A warning lamp's pole folds down for transport. This part stands on the robot's flat cover and forms the fixed half of the hinge.

Origin: the pole's axis at the cover; z up, y to the rear.
- Four M4 screws on a 52 mm circle centred at y = -8, at 45° to the axes.
- The lamp's lead comes up on the pole's axis through a 10 mm hole.
- Hinge axis along y at z = 40, on an M5 hexagon bolt put in from the front. The pole's round end, 15 mm in radius, rubs at y = -7.
- A lug on that end, 6 to 13 mm from the hinge axis and 6 mm proud, lies 10° to 80° below the horizontal on the left while the pole is upright; it must stop the pole upright and after 90° of folding to the left.
- A washer behind the pole has a leg 10 mm wide and 1 mm thick at y = 9, reaching down to z = 1.9, which must be kept from turning.
- 50 N rearward on the lamp, 295 mm above the hinge.
- 200 a year, outdoors.

Stops, nut trap and keyway in one piece would take several milling set-ups. Printed in PA12 they cost nothing extra, and 200 a year justify no mould.

- The flange is 66 mm across and 5 mm thick. The upright is 28 × 15 mm.
- A 160° track, 6.4 mm deep, takes the 70° lug and leaves 90° of travel. It has 0.4 mm of play at each radius.
- An 8.3 mm hexagon pocket holds the bolt's head, so one hand can work the clamp.
- A channel 10.3 mm wide and 3.5 mm deep in the flange holds the washer's leg, so folding can't unscrew the nut.

At the upright's root, 50 N × 330 mm / 1050 mm³ is 16 MPa. Higher up the track leaves 8.6 mm of the thickness; that is the place to watch in a load test.

The model, in build123d:

```python
"""Pole foot."""

from math import cos, radians, sin
from build123d import *

CLEAR = {3: 3.4, 4: 4.5, 5: 5.5, 6: 6.6}
GROMMET_S = 10
TOWER_AT, FOOT_Y, FOOT_D, FOOT_T, FOOT_PCD = (112, 88), -8, 66, 5, 52
KNUCKLE_Z, KNUCKLE_R, KNUCKLE_YS, FOLD = 40, 15, (-22, -7, 9), 90
LUG_RS, LUG_ANGLES, LUG_H, LUG_PLAY = (6, 13), (280, 350), 6, 0.4  # the stop inside the knuckle
WASHER_LEG = 10
WASHER_SEAT = 3.5
LOW = (Align.CENTER, Align.CENTER, Align.MIN)
CUT = Mode.SUBTRACT


def polar(r, angle):
    return r * cos(radians(angle)), r * sin(radians(angle))


def circle_of(pcd, count, first=0):
    return [polar(pcd / 2, first + 360 * k / count) for k in range(count)]


def outline(corners, plane=Plane.XY):
    """A polygon; a corner's third number is its radius."""
    points = [c[:2] for c in corners]
    turn = sum(a[0] * b[1] - a[1] * b[0] for a, b in zip(points, points[1:] + points[:1]))
    with BuildSketch(plane) as sketch:
        Polygon(*(points if turn > 0 else points[::-1]))
        for x, y, r in (c for c in corners if len(c) > 2):
            fillet(sketch.vertices().sort_by_distance((x, y, 0))[0], r)
    return sketch.sketch


def sector(radii, start, end, plane):
    """Part of a ring, between two angles."""
    with BuildSketch(plane) as sketch:
        Circle(radii[1])
        Circle(radii[0], mode=CUT)
        add(outline([(0, 0), *[polar(3 * radii[1], a) for a in (start, (start + end) / 2, end)]]), mode=Mode.INTERSECT)
    return sketch.sketch


FOOT_SCREWS = [(TOWER_AT[0] + x, TOWER_AT[1] + FOOT_Y + y) for x, y in circle_of(FOOT_PCD, 4, 45)]
KNUCKLE = Plane.XZ.offset(-KNUCKLE_YS[1])  # the two discs rub here

thick = KNUCKLE_YS[1] - KNUCKLE_YS[0]
with BuildPart() as foot:
    with Locations((0, FOOT_Y)):
        Cylinder(FOOT_D / 2, FOOT_T, align=LOW)
    fillet(foot.edges().sort_by(Axis.Z)[-1], 1.5)
    with BuildSketch(KNUCKLE):
        Rectangle(2 * KNUCKLE_R - 2, KNUCKLE_Z, align=(Align.CENTER, Align.MIN))
        with Locations((0, KNUCKLE_Z)):
            Circle(KNUCKLE_R)
            Circle(5.4 / 2, mode=CUT)
    extrude(amount=thick)
    track = (LUG_RS[0] - LUG_PLAY, LUG_RS[1] + LUG_PLAY)  # its ends stop the pole upright and folded
    extrude(sector(track, LUG_ANGLES[0] - FOLD, LUG_ANGLES[1], KNUCKLE.shift_origin((0, KNUCKLE_YS[1], KNUCKLE_Z))), LUG_H + LUG_PLAY, mode=CUT)
    with BuildSketch(KNUCKLE.offset(thick)):  # keeps the bolt's head from turning
        with Locations((0, KNUCKLE_Z)):
            RegularPolygon(8.3 / 2, 6, major_radius=False)
    extrude(amount=-3.5, mode=CUT)
    Hole(GROMMET_S / 2, FOOT_T)
    with Locations((0, KNUCKLE_YS[2] - 1, FOOT_T - WASHER_SEAT)):
        Box(WASHER_LEG + 0.3, FOOT_D / 2, WASHER_SEAT, align=(Align.CENTER, Align.MIN, Align.MIN), mode=CUT)
    with Locations(*[(x - TOWER_AT[0], y - TOWER_AT[1]) for x, y in FOOT_SCREWS]):
        Hole(CLEAR[4] / 2, FOOT_T)

result = foot.part
```
